Two of these go in every zoom camera, so 1,000 a year. Each holds one lens and slides along the light's path. Measure from the lens's centre, x to the right, z up, seen from the front.

The lens is 12 mm across with a 4 mm edge, and needs a clear opening of 10. Two ground rods, 3 mm thick, run at x ±14, z -6. A bronze bush on the right one, 5 mm outside and 12 long, is bonded into your part. So is the drive nut, 6 mm outside, at x 14, z 4. It pushes with 1.2 N, and at its peak with 1.8 N.

The neighbour's lead screw, with its own 6 mm nut, passes at x -14, z 4. The channel is 42 mm wide, with its floor at z -12 and a circuit board at z 14. A home sensor under that board looks for an edge about 3 mm below it.

The lens must not tilt or turn as it moves.

One rod should guide and the other should only stop rotation, because two tight bushes on two rods would jam. So the right side has a hole for the long bush, and the left side a fork.

The carrier is a 6 mm plate of 6061-T6, milled and anodised black. With 0.04 mm of play over the bush's 12 mm, the lens can tilt about 3 mrad. The fork's slot is 3.04 mm wide and open at the side, so it holds the plate level but does not care about the rods' exact spacing.

The drive nut sits 10 mm above the guiding bush, on the same side, so its push does not swing the plate's far side. It can still tip the lens fore and aft: 1.8 N at 10 mm make 18 N mm, and the bush stops that only when its play is used up, at those 3 mrad either way. So as drawn the lens can tilt as it moves, which it must not. The plate can stay, but each bush must be picked to slide on its rod with at most 0.01 mm of play: over 12 mm that leaves 0.8 mrad either way.

The lens lies in a seat 4 mm deep, against a 2 mm lip with a 10 mm opening.

The upper left is cut away down to z -2, which passes 3 mm under the neighbour's nut. The rest of the top reaches z 11, where the sensor sees its edge. The plate is 37 mm wide and clears the channel by 2.5 mm each side.

CAD program (OpenSCAD, mm):

```openscad
// Lens carrier. Seen from the front: a long bush on one rod guides it, a fork on the other keeps it from turning; its top edge trips the home sensor.
// Drawn lying on its back: y here is the brief's z, and z here points to the front, from the middle of the plate's thickness.

$fn = 96;

GLUE = 0.1;
SLIP = 0.04;  // play of the lens and the bush in their holes, and of the rod in the fork, on the diameter
ZOOM_LID = 14;
ZOOM_LENS = [12, 4];
LENS_RIM = 1;
GUIDE_X = 14;
ROD_Z = -6;
ROD_D = 3;
SLIDE_BUSH = [5, 12];
LEAD_SCREW_Z = 4;
LEAD_NUT = [6, 10];
CARRIER_T = 6;
eps = 0.01;

function unit(v) = v / norm(v);

// The arc that rounds a square corner p between its neighbours.
function corner(before, p, after, radius) =
    let (a = unit(before - p), b = unit(after - p), centre = p + radius * (a + b), steps = $fn / 4)
    [for (i = [0:steps]) centre - radius * (b * cos(90 * i / steps) + a * sin(90 * i / steps))];

// A closed, square-cornered shape through [u, v, corner radius].
module outline(points) {
    n = len(points);
    xy = [for (p = points) [p[0], p[1]]];
    polygon([
        for (i = [0:n - 1])
            each corner(xy[(i + n - 1) % n], xy[i], xy[(i + 1) % n], points[i][2])
    ]);
}

module slot(length, width) {
    hull()
        for (x = [-1, 1])
            translate([x * (length - width) / 2, 0])
                circle(d = width);
}

// A hole down from the carrier's upper face.
module drill(at, d, depth) {
    translate([at[0], at[1], CARRIER_T / 2 - depth])
        cylinder(d = d, h = depth + eps);
}

side = GUIDE_X + 4.5;
prong = 4;
shoulder = ZOOM_LENS[0] / 2 + 2.5;
plan = [
    [-side, ROD_Z - prong, 1],
    [side, ROD_Z - prong, 3],
    [side, ZOOM_LID - 3, 1],
    [-shoulder, ZOOM_LID - 3, 8],
    [-shoulder, ROD_Z + prong, 3.5],
    [-side, ROD_Z + prong, 1]
];

module carrier() {
    through = CARRIER_T + eps;
    difference() {
        linear_extrude(CARRIER_T, center = true)
            outline(plan);
        drill([0, 0], ZOOM_LENS[0] - 2 * LENS_RIM, through);
        drill([0, 0], ZOOM_LENS[0] + SLIP, ZOOM_LENS[1]);
        drill([GUIDE_X, ROD_Z], SLIDE_BUSH[0] + SLIP, through);
        drill([GUIDE_X, LEAD_SCREW_Z], LEAD_NUT[0] + GLUE, through);
        translate([-side, ROD_Z, 0])
            linear_extrude(2 * CARRIER_T, center = true)
                slot(14, ROD_D + SLIP);
    }
}

carrier();
```
